This deck closes the top of a quadcopter's centre frame and carries its electronics; 60 are needed a year, for outdoor use. Seen from above with the nose towards you, and measured from the body's centre (x right, y to the rear), it rests on four arm blocks, each with two M4 threads 103 mm out on a diagonal and 16 mm to either side, and on bulkheads with M4 threads at x = ±68 and ±88, y = 0. Two 7 mm screw heads stand up beside each block, 98 and 108 mm out and 23.5 mm anticlockwise. On top go a 40 x 84 mm controller pad, centred, and a receiver with M3 threads at (-46, 2) and (-46, 38); a 64 x 20 mm fuse holder hangs below, with M3 threads at (±27, 21), and must come out upwards. Hands must reach plugs at y = ±78. The shell leaves 107 mm to each side. In its plane an arm pushes with 760 N and a leg with 1.6 kN.

The loads lie in the plate's plane, so a flat sheet carries them. I laser-cut it from 2 mm 7075-T6 and anodise it. A leg's 1.6 kN on two M4 screws is 800 N each, or 100 MPa of bearing on 4 x 2 mm; an arm's screws see half of that.

The outline is an octagon, 100 mm to the sides and 116 mm to the arms, which leaves 12 to 13 mm beyond the lines of screws. Holes of 7.8 mm let the clamp screws' heads stand through.

Two windows of 72 x 40 mm at y = ±74 open the way to the plugs. They leave a band 108 mm wide for the controller's pad. A third window, 28 x 70 mm on the right, lets the fuse holder out lengthwise; the receiver takes the left. All windows have 10 mm corners, so that the load flows round them.

The model, in CadQuery:

```python
"""Top plate."""

import math
import cadquery as cq

ARM_ANGLES = (315, 45, 135, 225)  # front right, rear right, rear left, front left
CLEAR = {2: 2.4, 2.5: 2.9, 3: 3.4, 4: 4.5, 5: 5.5}  # clearance holes
PLATE_T, PLATE_CORNER = 2, 5
PLATE_X = 100
PLATE_R = 116
TOP_PLATE_Y = 106
END_WINDOW_Y, END_WINDOW, SIDE_WINDOW_X, SIDE_WINDOW = 74, (72, 40), 47, (28, 70)  # in the top plate
BLOCK_R = 103
BLOCK_HEAD = 16
BLOCK_CLAMP = (5, 23.5)
BULKHEAD_X = (68, 88)
RTK_AT = (-46, 20)
RTK_SCREW = 18
FUSE_Y = 21
FUSE_SCREW = 27
SIDES = (1, -1)


def round_arms(points):
    """Points of an arm's frame, at all four arms, in plan."""
    turns = [(math.cos(math.radians(a)), math.sin(math.radians(a))) for a in ARM_ANGLES]
    return [(x * c - y * s, x * s + y * c) for c, s in turns for x, y in points]


def octagon(x, y, r):
    """A plan that reaches x to the side, y to the nose and r to each arm."""
    s = r * math.sqrt(2)
    return [(x, s - x), (s - y, y), (y - s, y), (-x, s - x), (-x, x - s), (y - s, -y), (s - y, -y), (x, x - s)]


HEAD_SCREWS = round_arms([(BLOCK_R, i * BLOCK_HEAD) for i in SIDES])
ROOT_SCREWS = round_arms([(BLOCK_R + i * BLOCK_CLAMP[0], BLOCK_CLAMP[1]) for i in SIDES])
BULKHEAD_SCREWS = [(i * x, 0) for i in SIDES for x in BULKHEAD_X]
RTK_SCREWS = [(RTK_AT[0], RTK_AT[1] + i * RTK_SCREW) for i in SIDES]
FUSE_SCREWS = [(i * FUSE_SCREW, FUSE_Y) for i in SIDES]

# cables, and fingers to the plugs
end_windows = (
    cq.Workplane("XY")
    .pushPoints([(0, i * END_WINDOW_Y) for i in SIDES])
    .rect(*END_WINDOW)
    .extrude(PLATE_T)
    .edges("|Z")
    .fillet(10)
)
# the fuse holder comes out here
side_window = (
    cq.Workplane("XY")
    .center(SIDE_WINDOW_X, 0)
    .rect(*SIDE_WINDOW)
    .extrude(PLATE_T)
    .edges("|Z")
    .fillet(10)
)

result = (
    cq.Workplane("XY")
    .polyline(octagon(PLATE_X, TOP_PLATE_Y, PLATE_R))
    .close()
    .extrude(PLATE_T)
    .edges("|Z")
    .fillet(PLATE_CORNER)
    .faces(">Z")
    .workplane(origin=(0, 0, PLATE_T))
    .pushPoints(HEAD_SCREWS + BULKHEAD_SCREWS)
    .hole(CLEAR[4])
    .pushPoints(ROOT_SCREWS)  # their heads
    .hole(2 * 3.9)
    .pushPoints(RTK_SCREWS + FUSE_SCREWS)
    .hole(CLEAR[3])
    .cut(end_windows)
    .cut(side_window)
)
```
